Each end of a pump's air valve needs a cover; that makes 800 a year. Tooling money is short.

Datum: the valve body's end face, on the spool's axis. The face is 60 x 60 mm, with 1/4-20 holes at ±20.5 mm both ways, tapped 12 mm deep. A gasket, 1.25 mm thick when clamped, lies between. The 22 mm spool stops level with the end face against a cross-shaped rubber bumper, 6 mm thick and 26.5 mm over its arms, each 8 mm wide, which your part must hold by a light press fit. The spool arrives with about 330 N behind it.

Pilot air, up to 8.6 bar, leaves the body through a 4 mm hole 22 mm below the axis and has to reach the spool's end. The same cover should suit both ends, and nobody should be able to fit it wrongly. The screws are 19 mm long.

Nobody can fit it wrongly if every position is right. Four grooves, 4 mm wide and 3 mm deep, run from the centre to 22 mm out on each side, so one always meets the body's air hole. Air then passes between the bumper's arms to the spool, provided that the arms point at the screw holes. The cover fits any way round, but the bumper does not: the round recess also takes it turned by 45°, and then its 8 mm arms lie across all four grooves, all but shut them and can stall the valve. Press it in with its arms toward the corners, and see that all four grooves are open before the cover goes on.

The bumper sits in a 26 mm recess. Its depth is 6 - 1.25 = 4.75 mm, which brings the rubber level with the body's face through the gasket. The slightly oversize arms grip.

I make it in aluminium A356, sand cast, milled and painted; at 800 a year a pressure die would not pay. The casting has 2° of draft and rounded corners.

The middle is 14 mm thick, leaving 9.25 mm behind the recess. The corners drop to 8 mm, so a 19 mm screw still enters the body by 9.7 mm, about 1.5 diameters. Pressure over a 49 mm circle would load each screw with only 0.4 kN.

CAD program (OpenSCAD, mm):

```openscad
// End cap.

$fn = 96;
eps = 0.01;

CLEAR = 7; // 1/4-20
SPOT = 1.5;
FEED_Z = -22;
CHANNEL = [4, 3];
GASKET_GAP = 1.25;
END_W = 60;
END_T = 14;
END_EAR = 8;
END_SCREWS = [for (s = [[1, 1], [-1, 1], [-1, -1], [1, -1]]) s * 20.5];
RECESS_D = 26;
SPOOL_BUMPER_T = 6;
EAR_SPOT = 15;
END_STOCK = 1.5;

// Hulls a round post, given as the child, at each corner
module rounded_square(width, radius) {
    c = width / 2 - radius;
    hull()
        for (x = [-c, c], y = [-c, c])
            translate([x, y, 0]) children();
}

// Drafted corner post with its top edge rounded
module casting_post(radius, taper, fillet) {
    steps = 22;
    zc = END_T - fillet;
    rc = radius - (zc + END_STOCK) * tan(taper) - fillet / cos(taper);
    rotate_extrude()
        polygon(concat(
            [[0, -END_STOCK], [radius, -END_STOCK]],
            [for (i = [0:steps])
                let (a = taper + (90 - taper) * i / steps)
                [rc + fillet * cos(a), zc + fillet * sin(a)]],
            [[0, END_T]]
        ));
}

// narrows downwards from the top face
module pocket() {
    depth = END_T - END_EAR - SPOT;
    radius = 8.5;
    taper = 8;
    rounded_square(39, radius)
        translate([0, 0, -depth])
            cylinder(
                h = depth + eps,
                r1 = radius - depth * tan(taper),
                r2 = radius + eps * tan(taper)
            );
}

// z = 0 is the gasket's face, y is up.
module end_cap_casting() {
    difference() {
        rounded_square(END_W + 0.6, 9.5)
            casting_post(9.5, taper = 2, fillet = 1.5);
        for (p = END_SCREWS)
            translate([p.x * 1.5, p.y * 1.5, END_T]) pocket();
    }
}

// Machines off all that stands before the gasket's face
module stock() {
    translate([-250, -250, -50]) cube([500, 500, 50]);
}

module recess() {
    translate([0, 0, -eps])
        cylinder(h = SPOOL_BUMPER_T - GASKET_GAP + eps, d = RECESS_D);
}

// lets the pilot air in
module channel() {
    translate([0, 0, -eps])
        linear_extrude(CHANNEL[1] + eps)
            hull()
                for (x = [-1, 1] * abs(FEED_Z))
                    translate([x, 0]) circle(d = CHANNEL[0]);
}

module screw_hole() {
    translate([0, 0, -eps]) cylinder(h = END_T + 2 * eps, d = CLEAR);
    translate([0, 0, END_EAR]) cylinder(h = END_T - END_EAR + eps, d = EAR_SPOT);
}

difference() {
    end_cap_casting();
    stock();
    recess();
    for (angle = [0, 90]) // end caps and their gaskets work whichever way round they go on
        rotate(angle) channel();
    for (p = END_SCREWS)
        translate(p) screw_hole();
}
```
